Stray UV light and dust must stay on their own side of this cover, which closes the top and both long sides of a laser housing and is lifted off for service. With the middle of the housing's underside as datum, the floor is 177 mm wide and 15 mm thick, with M4 threads in its edges 7.5 mm up at y -200, 60 and 200; two end plates, 176 mm wide with 2 mm corner radii, reach from y ±228 to ±240 and up to z 129.5, with M4 threads on top at x ±65, y ±234. A warning lamp with a 16 mm barrel goes through the top at x 60, y -190, a handwheel turns 102 mm to the right of the middle, and 200 covers are needed a year.

Top and sides are best made as one piece, because a seam along an edge would leak light. I fold 1.5 mm 5052-H32 into a channel 180 mm wide, 131 mm high and 480 mm long. This alloy folds at an inside radius of 1.5 mm without cracking, and the end plates' rounded corners clear that bend.

The sides run down over the full 15 mm of the floor, so light has no straight way out below. They also end 12 mm short of the handwheel.

Foam makes the ends tight. The channel is 177 mm wide inside and the end plates 176 mm, so beside bare plates a slit of 0.5 mm would run up both sides of each, and light and dust would pass straight through it. At assembly a self-adhesive strip of black EPDM foam, 1 mm thick and 12 mm wide, therefore goes on both side edges of each end plate, from the floor up and round the corner. It ends where the plate's flat top begins, because the cover lies on that without a gap. The cover squeezes it to 0.5 mm, and its sides are sprung apart a little by hand as it goes on.

Ten M4 screws hold it, four on top and three on each side. All go in from outside, so the cover lifts straight off once they are out, as far as the lamp's lead allows. The lamp's hole is 16.2 mm.

The blank is laser-cut with all its holes, its edges are broken while it is flat, and it gets two bends and a coat of paint.

The part in CadQuery (millimetres):

```python
"""Laser cover."""

import cadquery as cq

CLEARANCE = {3: 3.4, 4: 4.5, 5: 5.5, 6: 6.6, 8: 9}
SHEET = 1.5
LASER_W, LASER_L, LASER_H, LASER_FLOOR, LASER_END = 180, 480, 131, 15, 12
LAMP = (60, -190)  # the emission lamp, a 16 mm panel lamp
PILOT_LAMP_D = 16  # barrel's thread

# Inside, 0.5 is left beside each end plate for the 1 mm foam on the plate's edges
inside = (
    cq.Workplane("XY")
    .box(LASER_W - 2 * SHEET, LASER_L, LASER_H - SHEET, centered=(True, True, False))
    .edges("|Y and >Z")
    .fillet(SHEET)
)
side_holes = (
    cq.Workplane("YZ")
    .pushPoints([(y, LASER_FLOOR / 2) for y in (-200, 60, 200)])
    .circle(CLEARANCE[4] / 2)
    .extrude(LASER_W, both=True)
)
cover = (
    cq.Workplane("XY")
    .box(LASER_W, LASER_L, LASER_H, centered=(True, True, False))
    .edges("|Y and >Z")
    .fillet(2 * SHEET)
    .cut(inside)
    .cut(side_holes)
    .faces(">Z")
    .workplane(origin=(0, 0, LASER_H))
    .rarray(2 * 65, LASER_L - LASER_END, 2, 2)
    .hole(CLEARANCE[4], 2 * SHEET)
    .pushPoints([LAMP])
    .hole(PILOT_LAMP_D + 0.2, 2 * SHEET)
)

result = cover
```
